Half of a chewable pet ball needs a rigid shell under its soft bonded skin, whose inner face is a sphere of 24.5 mm radius. From the equator (z = 0) downward it receives the other half's spigot: an O-ring of 1.5 mm cord on a 43.5 mm neck between z = -0.6 and -2.5, a 45 x 1.5 thread 0.8 mm deep with a 45 degree bearing flank, its middle running from z = -4.2 to -5.9 over 400 degrees, and a plain 43.4 mm nose to z = -7.6; inside, a core of 21.5 mm radius turns, with a flat at z = -18 and a 4.5 mm square drive stub from -18.5 to -23.1 that has ridges on its diagonals and a gate scar on its end. It must stand a 200 N bite and 3 N m on the thread, seal to IP54, and let the core stand upright when open. We make 200,000 a year.

Nylon is tough under teeth and gives enough to be pushed off a mould core, which saves an unscrewing tool. For that the thread is 355 degrees long, with a round crest and a 45 degree ramp.

The wall is 2 mm. A 200 N point load away from the rim dents it by about 0.41 x 200 x 23.5 / (1,200 x 4) = 0.4 mm, less than the 1 mm to the core. At the thread's inner end the wall thins to about 1.0 mm; a bite there is to be tested, as is the thread at 3 N m.

The seal's bore is 45.8 mm. This and all other sizes of the part hold for nylon conditioned in room air, not dry from the mould. The bore leaves 1.15 mm for the cord, a squeeze of about 22% once the ring is stretched. Its mouth flares to 46.6 mm, wider than the ring, so the ring isn't pinched.

At the pole a 9.4 mm boss holds a 4.6 mm square socket with valleys that turn the stub into line, and a shallow well for the scar. A ring round it, 0.3 mm below the core's flat, keeps the core upright.

The model, in build123d:

```python
"""Lower liner."""

import math
from build123d import *

BALL_R = 26
SKIN = 1.5
LINER_WALL = 2
LINER_R = BALL_R - SKIN
CAVITY_R = LINER_R - LINER_WALL
DRAFT = 1
RIB_DRAFT = 0.5
BOSS_BLEND = 1
BLEND = 0.4
SMALL_BLEND = 0.2
GATE_WELL_D = 2.4
GATE_WELL = 0.5
PITCH = 1.5
THREAD_R = 22.5
THREAD_DEPTH = 0.8
THREAD_CLEAR = 0.2
THREAD_RAMP, THREAD_BACK, THREAD_CREST = 45, 15, 0.2  # a cap's thread: its round crest and ramp strip off the mould's core
FEMALE_ARC = 355
THREAD_Z, THREAD_START = 4.2, 45
RUN_IN = 30  # the threads' ends rise from their roots at this angle
SPIGOT_R = THREAD_R - THREAD_DEPTH
SPIGOT_H = 7.6  # its plain nose centres the halves before the threads meet
THREAD_BORE_L = 6.2
SEAL_NECK_R, SEAL_GLAND, SEAL_GROOVE_Z, SEAL_GROOVE_W = 21.75, 1.15, 0.6, 1.9
SEAL_MOUTH, SEAL_CONE = 0.4, 1.2  # a lead-in of 18 degrees, whose mouth is wider than the ring
CORE_FLAT = 18
RIB_T = 1.2
FIT = 0.2  # between pieces that lie still in each other
SQUARE, SQUARE_CLEAR, SQUARE_L = 4.5, 0.1, 4.6
SOCKET_D, SOCKET_Z = 9.4, -18.5
CROWN_SLOPE, CROWN_DEPTH, SOCKET_MOUTH_D = 0.6, 2.2, 8.2  # stub and socket end in ramps, which turn the square into line
REST_R, REST_GAP = 6, 0.3  # this ring keeps the core upright in the open half, and takes a fall on this half's pole


def across(radius, z):
    """Radius of a sphere's section at height z (or its height at that radius)."""
    return math.sqrt(radius**2 - z**2)


def lean(height, angle=DRAFT):
    return abs(height) * math.tan(math.radians(angle))


def turned(*steps):
    """A solid of revolution about z. A step is a corner (r, z), or (r, z, R) if an arc of radius R leads to it."""
    with BuildPart() as form:
        with BuildSketch(Plane.XZ) as section:
            with BuildLine():
                for a, b in zip(steps, (*steps[1:], steps[0])):
                    RadiusArc(a[:2], b[:2], b[2]) if len(b) > 2 else Line(a[:2], b)
            make_face()
        revolve(section.sketch, Axis.Z)
    return form.part


def circles(form, *corners):
    """The edges that these corners (r, z) of a turned form make."""
    return [e for e in form.edges().filter_by(GeomType.CIRCLE) if any(math.dist((e.radius, e.arc_center.Z), corner) < 0.01 for corner in corners)]


def crown(tip):
    """Two vees along the drive square's diagonals, with their edges at this height."""
    half = SOCKET_MOUTH_D / 2
    with BuildPart() as vees:
        for turn in (45, -45):
            with BuildSketch(Plane.XZ.rotated((0, 0, turn))) as section:
                Polygon((0, tip), (half, tip + half * CROWN_SLOPE * math.sqrt(2)), (half, tip + 2 * SQUARE_L), (-half, tip + 2 * SQUARE_L),
                        (-half, tip + half * CROWN_SLOPE * math.sqrt(2)), align=None)
            extrude(section.sketch, half + 1, both=True)
    return vees.part


def thread(root_r, crest_r, z, arc):
    """A thread between these radii that begins so far below the equator, with a run-in at each end. The two threads bear on their ramps."""
    outward, lengths = math.copysign(1, crest_r - root_r), 4
    pitch_r, sunk = THREAD_R - (THREAD_DEPTH - THREAD_CLEAR) / 2, root_r - 0.1 * outward
    half = lambda r, flank: (PITCH - THREAD_CLEAR) / 4 - outward * (r - pitch_r) * math.tan(math.radians(flank))
    ramp, back = (lambda r: z - outward * half(r, THREAD_RAMP)), (lambda r: z + outward * half(r, THREAD_BACK))
    with BuildPart() as length:
        with BuildLine() as path:
            Helix(PITCH, PITCH * arc / lengths / 360, pitch_r, center=(0, 0, z))
        with BuildSketch(Plane.XZ) as section:
            Polygon((sunk, ramp(sunk)), (crest_r, ramp(crest_r)), (crest_r, back(crest_r)), (sunk, back(sunk)), align=None)
            fillet([v for v in section.vertices() if abs(v.X - crest_r) < 0.01], THREAD_CREST)
        sweep(section.sketch, path.line, is_frenet=True)
    along = lambda angle: Pos(0, 0, PITCH * angle / 360) * Rot(0, 0, THREAD_START + angle)
    with BuildPart() as turns:
        with Locations(*[along(k * arc / lengths) for k in range(lengths)]):
            add(length.part)
        for end, way in ((0, -outward), (arc, outward)):
            with Locations(along(end) * Pos(sunk, 0, (ramp(sunk) + back(sunk)) / 2) * Rot(0, 0, way * RUN_IN)):
                Box(2, 4, PITCH - 0.02, align=(Align.MIN if outward > 0 else Align.MAX, Align.CENTER, Align.CENTER), mode=Mode.SUBTRACT)
    return turns.part.rotate(Axis.X, 180)


# Seal bore, thread, pilot bore, the core's rest and the drive socket
seal, bore, pilot = SEAL_NECK_R + SEAL_GLAND, THREAD_R + THREAD_CLEAR, SPIGOT_R + THREAD_CLEAR
groove_end, ledge_z, rest_z = -SEAL_GROOVE_Z - SEAL_GROOVE_W, -SPIGOT_H - 2 * FIT, -CORE_FLAT - REST_GAP
bore_end, pilot_end = (bore - lean(4, RIB_DRAFT), -THREAD_BORE_L), (pilot - 0.02, -SPIGOT_H - FIT)
feet = [(r, -across(CAVITY_R, r)) for r in (REST_R + RIB_T + 0.1, REST_R - 0.1, SOCKET_D / 2 + 0.1)]
with BuildPart() as ramps:
    add(crown(SOCKET_Z - CROWN_DEPTH))
    add(turned((0, SOCKET_Z), (SOCKET_MOUTH_D / 2, SOCKET_Z), (SOCKET_MOUTH_D / 2 - 0.8, SOCKET_Z - CROWN_DEPTH - 0.5), (0, SOCKET_Z - CROWN_DEPTH - 0.5)), mode=Mode.INTERSECT)
with BuildPart() as liner:
    add(turned((0, -LINER_R), (LINER_R, 0, -LINER_R), (seal + SEAL_MOUTH, 0), (seal + 0.01, -SEAL_CONE), (seal - 0.01, groove_end), (bore, groove_end - 0.4), bore_end,
               (pilot, -THREAD_BORE_L - 0.7), pilot_end, (across(CAVITY_R, ledge_z), ledge_z), (*feet[0], CAVITY_R), (REST_R + RIB_T, rest_z), (REST_R, rest_z),
               feet[1], (*feet[2], CAVITY_R), (SOCKET_D / 2, SOCKET_Z), (0, SOCKET_Z)))
    fillet(circles(liner, feet[0]), BOSS_BLEND)
    fillet(circles(liner, *feet[1:]), BLEND)
    fillet(circles(liner, bore_end, pilot_end), SMALL_BLEND)
    add(thread(bore, pilot, THREAD_Z - (PITCH - THREAD_CLEAR) / 2 - 0.01, FEMALE_ARC))
    with BuildSketch(Plane.XY.offset(SOCKET_Z)):
        RectangleRounded(SQUARE + SQUARE_CLEAR, SQUARE + SQUARE_CLEAR, 0.3)
    extrude(amount=-SQUARE_L, mode=Mode.SUBTRACT)
    add(ramps.part, mode=Mode.SUBTRACT)
    with BuildSketch(Plane.XY.offset(SOCKET_Z - SQUARE_L)):  # well under the gate scar on the stub's end
        Circle(GATE_WELL_D / 2)
    extrude(amount=-GATE_WELL, taper=45, mode=Mode.SUBTRACT)

result = liner.part
```
